Both ends of a wide cutter bar slide over the meadow on a sole of this kind. It is fixed under an upright steel plate, 4 mm thick, which stands on it along its length: in the middle of it at one end of the bar, and 11 mm off the middle at the other. Measured from the knife line, the plate needs support from 125 mm behind to about 400 mm ahead, where it has risen 200 mm. That is for the end where it stands off the middle; at the other end the whole sole lies 22 mm farther back. The sole must ride up over molehills and stones without digging in. Design for 1.6 kN on one end, sometimes on the edge of a stone. It rubs on soil and grit all day. Two a machine, 200 a year.

I make it from a 30 × 5 mm strip of S355, laser cut and rolled. Steel takes the wear and welds to the upright plate.

The flat part is about 246 mm long, so 1.6 kN presses the turf with 0.22 MPa. In front it rises at 58 degrees to 208 mm height. A 260 mm inside radius leads into the slope, so the sole climbs an obstacle gradually instead of catching on a corner.

The 5 mm matters where the plate stands off the middle, since the strip then overhangs by 24 mm. With the full 1.6 kN at its edge, spread over 50 mm of length, bending is 1,600 × 24 / (50 × 25 / 6) = 184 MPa, about half of yield. One shape serves both ends of the bar.

CAD program (build123d, mm):

```python
"""Runner. x points to the machine's left and -y forward; the flat part's underside lies on z = 0.

The knife line lies at y = -1020, at the end where the plate stands off the middle.
"""

from math import radians, tan
from build123d import *

RUNNER_W = 30
RUNNER_T = 5
RUNNER_R = 260
RUNNER_RISE = 58
RUNNER_KNEE = -1288
RUNNER_TOP = 208
Z = Vector(0, 0, 1)


def side(x=0):
    """Sketched in y and z; it looks to the left."""
    return Plane.YZ.offset(x)


def outline(plane, points, corner=fillet):
    """A closed sketch; a point's third size rounds or chamfers that corner."""
    with BuildSketch(plane) as sketch:
        Polygon(*[p[:2] for p in points], align=None)
        for u, v, size in (p for p in points if len(p) > 2):
            corner(sketch.vertices().sort_by_distance((u, v, 0))[0], size)
    return sketch.sketch


def beside(points, t):
    """The line that runs t to the left of a line of points."""
    spots = [Vector(*p[:2]) for p in points]
    left = [Z.cross(b - a).normalized() for a, b in zip(spots, spots[1:])]
    return [tuple(p + (a + b) * (t / (1 + a.dot(b))))[:2] for p, a, b in zip(spots, [left[0], *left], [*left, left[-1]])]


def folded(plane, points, t, r):
    """The section of a bent sheet: one face runs through the points, the metal lies to their left, r is the inside radius."""
    near, far = list(points), beside(points, t)
    for k in range(1, len(points) - 1):
        a, b, c = (Vector(*p[:2]) for p in points[k - 1 : k + 2])
        inner = points[k][2] if len(points[k]) > 2 else r
        turns_left = (b - a).cross(c - b).Z > 0
        near[k], far[k] = (*points[k][:2], inner + t * turns_left), (*far[k], inner + t * (not turns_left))
    return outline(plane, near + far[::-1])


RUNNER_PATH = [(RUNNER_KNEE - RUNNER_TOP / tan(radians(RUNNER_RISE)), RUNNER_TOP), (RUNNER_KNEE, 0), (-895, 0)]

with BuildPart() as part:
    extrude(folded(side(), RUNNER_PATH, RUNNER_T, RUNNER_R), amount=RUNNER_W / 2, both=True)

result = part.part
```
